Rain runs along a drone's arm and reaches the place where the tube enters the motor pod. The pod's neck is made of two halves, so a split and a thin gap end right there. Please cover them.

From the end of the neck, measured toward the fuselage:

- Neck: 25 mm outside with a 1.2 rounded edge, so its flat end is 22.6 across; bore 20.1.
- Arm tube: 20 mm aluminium, running through. The part goes on from the tube's free end before the pod is fitted, and then stays put.
- A coupling collar slides on the same tube and needs everything beyond 35 mm free.

There is no working load, only knocks in the packing case. The number is 8,000 a year, and it shows on the finished aircraft.

A plain ring, bonded on the tube against the neck, covers the gap and the ends of the split. Turning from 6061-T6 bar needs no tool of its own, and the bare alloy stands the weather.

The bore is 20.2, which leaves 0.1 all round the tube for adhesive. That film also stops water creeping along the tube. The outside is 23.5: wider than the neck's 22.6 flat end, so the whole flat is covered, yet inside its 25 mm outline, so nothing catches.

With a length of 9 the bond covers π x 20 x 9 = 565 mm², plenty against knocks, and the collar keeps its room. The end toward the fuselage has a 0.8 chamfer, which takes off the edge that hands and case foam meet. The other end is left square to lie flat on the neck.

CAD program (build123d, mm):

```python
"""Neck ring."""

from build123d import *

TUBE_D = 20
NECK_RING_D, NECK_RING_LENGTH = 23.5, 9


def outline(points, plane=Plane.XZ):
    """A closed sketch through points (u, v), or (u, v, corner radius)."""
    face = Face(Wire.make_polygon([p[:2] for p in points]))
    for u, v, radius in (p for p in points if len(p) == 3):
        face = face.fillet_2d(radius, [face.vertices().sort_by_distance((u, v, 0))[0]])
    return plane * face


def ring_profile(outside):
    bore = TUBE_D / 2 + 0.1
    return [(bore, outside[0][1]), *outside, (bore, outside[-1][1])]


NECK_RING = [(NECK_RING_D / 2 - 0.8, NECK_RING_LENGTH), (NECK_RING_D / 2, NECK_RING_LENGTH - 0.8), (NECK_RING_D / 2, 0)]

with BuildPart() as ring:
    revolve(outline(ring_profile(NECK_RING)), Axis.Z)

result = ring.part
```
